This rod carries the force of an air cylinder, 40 mm bore and 100 mm stroke, out to the customer's machine. Positions in mm run forward from the piston's mid-plane, with the rod drawn in.

- Piston: 12 bore from -19 to 19, with an O-ring sealing on the rod at 0.
- Cushion sleeve: 12 bore from 19 to 22, then 16 bore to 44. The step at 22 passes on the push.
- Piston nut: M10 x 1.5, seated at -19, tapped 19 deep, tightened to 10 N·m.
- Guide bush: 16 bore, 147.5 to 163.5.
- Rod seal: 163.5 to 173.5, free lip 15, fitted over the front end.
- Customer's thread: M12 x 1.25, 24 long, from a shoulder at 182.5.
- A 13 mm spanner must hold the rod ahead of the seal.
- Load at 10 bar: 1,257 N pushing, 1,056 N pulling.
- Dry air, greased once, -20 to +80 °C.
- 20,000 a year.

Piston and sleeve are clamped on the rod's tail, so it needs a shoulder and a thread there. I turn both ends on 303 stainless bar, because the threads stay unplated and mustn't rust. The running length is ground to 15.93 and gets 0.02 of hard chrome. At 15.97 it runs freely in the bush, with a hard surface for the seal.

The shoulder at 22 takes the push. Behind it the stem is 11.95 and stops at -18.5, 0.5 inside the piston, so that the nut clamps the piston. The weakest section is the 7.8 thread relief. Tightening gives about 10 / (0.2 × 0.010) = 5,000 N; with the full pull added, 6,056 / 47.8 = 127 MPa, about half of yield.

The spanner flats are 6 long. Their 30° ramps end 1.3 ahead of the seal, so its lips run on a full cylinder. Ramps and front taper start at 14 and 14.4, inside the 15 lip, and spread it without cutting.

The model, in OpenSCAD:

```openscad
// Rod.

$fn = 96;

STROKE = 100;
BODY_L = 105 + STROKE;  // between the mounting faces
ROD_D = 16;
ROD_OUT = 30;  // the shoulder stands ROD_OUT ahead of the front face
ROD_THREAD = 12;
ROD_THREAD_L = 24;
ROD_FLATS = 13;
ROD_FLATS_L = 6;
ROD_CHROME = 0.02;  // hard chrome on the running length
ROD_GROUND_D = ROD_D - 0.03 - 2 * ROD_CHROME;  // f7 once plated, for the guide bush and the seal
PLAY = 0.05;  // off the shaft, in running and slip fits
CAP_L = 27;
SPIGOT_L = 5;
BARREL_L = BODY_L - 2 * CAP_L;
BUMPER_PROUD = 1.5;
HALF_L = (BARREL_L - STROKE) / 2 - SPIGOT_L - BUMPER_PROUD;
SLEEVE_FLOOR = 3;
STUB_D = 12;
STUB_THREAD = 10;
STUB_THREAD_L = 17;
CHAMFER = 0.3;
ROD_BACK = HALF_L + SLEEVE_FLOOR;
PISTON_X = -BODY_L + CAP_L + SPIGOT_L + BUMPER_PROUD + HALF_L;
ROD_FRONT = ROD_OUT - PISTON_X;
STUB_END = -HALF_L + 0.5;  // short of the piston's face, so that the piston nut clamps
ROD_RELIEF_D = 10.2;
ROD_RELIEF_W = 2;
STUB_RELIEF_D = 7.8;
STUB_RELIEF_W = 2.5;
TIP_CHAMFER = 1.2;
ROD_LEAD_L = 2;
ROD_LEAD_D = 14.4;
FLAT_RAMP_D = 14;  // lead-in and ramps start inside the rod seal's free lip
FLAT_RAMP_ANGLE = 30;
eps = 0.01;

tip = ROD_FRONT + ROD_THREAD_L;
tail = STUB_END - STUB_THREAD_L;
step = ROD_FRONT - ROD_FLATS_L;
ramp = (ROD_D - FLAT_RAMP_D) / 2 / tan(FLAT_RAMP_ANGLE);

// Half the section of a round piece, from [diameter, z] points.
module section(points) {
    polygon([for (p = points) [p[0] / 2, p[1]]]);
}

module turned_rod() {
    rotate_extrude()
        section([
            [0, tail],
            [STUB_THREAD - 2 * TIP_CHAMFER, tail],
            [STUB_THREAD, tail + TIP_CHAMFER],
            // stub thread relief
            [STUB_THREAD, STUB_END - STUB_RELIEF_W],
            [STUB_RELIEF_D, STUB_END - STUB_RELIEF_W],
            [STUB_RELIEF_D, STUB_END],
            [STUB_D - 1, STUB_END],
            [STUB_D - PLAY, STUB_END + ROD_LEAD_L],
            [STUB_D - PLAY, ROD_BACK],
            // running length
            [ROD_GROUND_D - 2 * CHAMFER, ROD_BACK],
            [ROD_GROUND_D, ROD_BACK + CHAMFER],
            [ROD_GROUND_D, ROD_FRONT - ROD_LEAD_L],
            [ROD_LEAD_D, ROD_FRONT],
            // rod thread relief
            [ROD_RELIEF_D, ROD_FRONT],
            [ROD_RELIEF_D, ROD_FRONT + ROD_RELIEF_W],
            [ROD_THREAD, ROD_FRONT + ROD_RELIEF_W],
            [ROD_THREAD, tip - TIP_CHAMFER],
            [ROD_THREAD - 2 * TIP_CHAMFER, tip],
            [0, tip]
        ]);
}

module flat() {
    rotate([90, 0, 0])
        linear_extrude(2 * ROD_D, center = true)
            section([
                [ROD_FLATS, ROD_FRONT + eps],
                [ROD_FLATS, step],
                [FLAT_RAMP_D, step],
                [ROD_D, step - ramp],
                [ROD_D, ROD_FRONT + eps]
            ]);
}

difference() {
    turned_rod();
    for (turn = [90, -90])
        rotate([0, 0, turn]) flat();
}
```
